On each side frame of a tilting test trolley stands one upright that carries a tilt bearing. Heights are from the floor, x from the frame's middle.

- Stand in the frame's neck, a slot 50.2 mm wide and 110 mm long inside, open at height 664. A 6 mm thick rim on top of the neck narrows the way in to 101 x 51 mm.
- Be held there by four M8 bolts across the slot, at x = ±33, heights 556 and 636. Tightening them must not crush the part.
- Carry a flat head plate, 120 x 96 mm, whose underside lies at height 834.
- Take 500 N downward, 30 mm inward of the slot's middle, and a moment of 240 N m in the frame's plane from the tilt gear.
- If it is hollow, it must vent below the head plate.
- Yearly need: four.

Bending in the frame's plane rules, so I stand a 100 x 50 x 3 mm box section with its long side that way. It fills the 50.2 mm slot with 0.2 mm to spare at nominal size. But such a section may be 0.5 mm over or under on this side, so each neck must be tacked round its own column and a 0.2 mm shim, and the sleeves cut to that column's width. It is S235, sawn to 309 mm, which puts its foot at height 525, 31 mm below the lower bolts.

The bolt holes are 16.2 mm, not 9, and go through both walls. They take 16 mm sleeves that carry the clamping force past the hollow section. The weakest section is at a row of these holes: 240,000 N mm / 17,000 mm³ = 14 MPa, so 3 mm of wall is ample.

Two notches, 24 mm wide and 5 mm deep, are cut into the top edge of one wide wall. They leave the inside open to the air once the head plate is on.

The part in CadQuery (millimetres):

```python
"""Column. z = 0 is its foot, at height 525; the notched wall, at -y, faces outward."""

import cadquery as cq

BOTH = (-1, 1)
COLUMN, COLUMN_Z = (100, 50, 3), 525
COLUMN_BOLTS = [(s * 33, z) for s in BOTH for z in (556, 636)]
VENT_X, VENT_L, VENT_H = 29, 24, 5  # two notches under the column's head
HEAD_Z = 834
CRUSH_D = 16


def box_section(size, length):
    w, h, wall = size
    outer = cq.Workplane("XY").rect(w, h).extrude(length).edges("|Z").fillet(2 * wall)
    inner = cq.Workplane("XY").rect(w - 2 * wall, h - 2 * wall).extrude(length).edges("|Z").fillet(wall)
    return outer.cut(inner)


vents = (
    cq.Workplane("XZ")
    .pushPoints([(s * VENT_X, HEAD_Z - COLUMN_Z) for s in BOTH])
    .rect(VENT_L, 2 * VENT_H)
    .extrude(COLUMN[1])
    .edges("|Y")
    .fillet(VENT_H - 1)
)
column_holes = (
    cq.Workplane("XZ")
    .pushPoints([(x, z - COLUMN_Z) for x, z in COLUMN_BOLTS])
    .circle((CRUSH_D + 0.2) / 2)
    .extrude(COLUMN[1], both=True)
)
column = box_section(COLUMN, HEAD_Z - COLUMN_Z).cut(vents).cut(column_holes)

result = column
```
